Inside the tube of a mower's wheel drive, the motor's rotor needs a second bearing between the windings and the reducer. This part carries it.

Heights are from the reducer's flat end face toward the motor.
- The tube is bored 42.05 mm up to a shoulder at 2.5 mm, and 40.05 mm beyond. The reducer, 42 mm across, shuts this part in against the shoulder. The reducer's own flange lands on the tube's end, which leaves a gap of 2.5 mm for this part.
- Bearing: 15 mm outside, 5 mm wide, lying from 1 to 6 mm. Its inner ring is pressed on the rotor's shaft, so the outer ring must slide as the shaft warms.
- The winding's end begins at 10 mm, with a 24.5 mm opening.
- The motor's lead, 5 mm thick, comes in through an 8 mm hole in the tube's side, centred at 5 mm.
- Rotor speed is up to 5,100 rpm. The rotor weighs about 100 g; shocks of 20 g make 20 N.

The space is sealed, with a trace of grease. A mower has four drives, so 20,000 are needed each year.

The reducer already shuts this part in against a shoulder, so it needs no screws, only a flange in the gap. The flange is 2.2 mm thick, within 0.1, and 42 mm across, and slides into the 42.05 bore with 0.05 mm of play.

A flange of 2.5 mm would fill the gap exactly, and wouldn't surely be held: one that comes out 0.1 mm thin is loose, and one 0.1 mm thick keeps the reducer off its seat. This one therefore stops 0.3 mm short of the reducer, which leaves at least 0.2 mm for errors in the reducer's length and the shoulder's depth. Its rim is set against the shoulder in retaining compound, which fills the play. Keep the compound off the bearing.

The bearing is 5 mm wide, more than twice the flange. A boss, 20 mm across, therefore runs on toward the motor and ends at 6 mm, flush with the bearing. It stops 4 mm short of the windings. The motor's lead has 10 mm of room beside the boss; the flange covers 1.5 mm of its hole, which leaves 6.5 mm for the 5 mm lead.

The bore is 15.02 mm, so the outer ring slides while the shaft grows. It runs straight through; nothing in it holds the ring endways.

Two plain steps and a hole, with no undercut, suit pressing and sintering. At 20,000 a year that beats turning from 42 mm bar, most of which would be cut away. Sintering alone doesn't hold the bearing's fit, so the bore is pressed undersize and reamed. With only 20 N on it, plain sintered steel is ample, and the sealed tube spares it a coating.

The model, in build123d:

```python
"""Bearing shield. The reducer's end face lies at z = -45, and the motor lies toward -z."""

import math
from build123d import *

RIB_DRAFT = math.tan(math.radians(0.6))
REDUCER_D = 42
REDUCER_LONG = 45
SHIELD_Z, SHIELD_BEARING_Z, SHIELD_PLAY = -47.5, -51, 0.02  # the rotor's second bearing, between stator and reducer
SHIELD_GAP = 0.3  # from flange to reducer; the flange is 2.2 thick, within 0.1, and its rim is set in retaining compound
BEARINGS = {"696": (6, 15, 5, 8.9), "688": (8, 16, 5, 10.6), "6001": (12, 28, 8, 17.1), "6002": (15, 32, 9, 20.4), "6004": (20, 42, 12, 27)}  # bore, outside, width, inner ring


def rod(p, q, d, d_end=None):
    at, length = Plane(p, z_dir=Vector(q) - Vector(p)), (Vector(q) - Vector(p)).length
    return Solid.make_cone(d / 2, d_end / 2, length, at) if d_end else Solid.make_cylinder(d / 2, length, at)


def pegs(points, root, tip, d, draft=RIB_DRAFT):
    """Bosses or holes along z, d across at the tip."""
    return [rod((x, y, root), (x, y, tip), d + 2 * abs(tip - root) * draft, d if draft else None) for x, y in points]


def bores(points, z0, z1, d):
    return pegs(points, z0, z1, d, 0)


bore = BEARINGS["696"][1] + SHIELD_PLAY

with BuildPart() as shield:
    add([*bores([(0, 0)], SHIELD_Z, -REDUCER_LONG - SHIELD_GAP, REDUCER_D), *bores([(0, 0)], SHIELD_BEARING_Z, SHIELD_Z, 20)])
    add(bores([(0, 0)], SHIELD_BEARING_Z - 1, 0, bore), mode=Mode.SUBTRACT)

result = shield.part
```
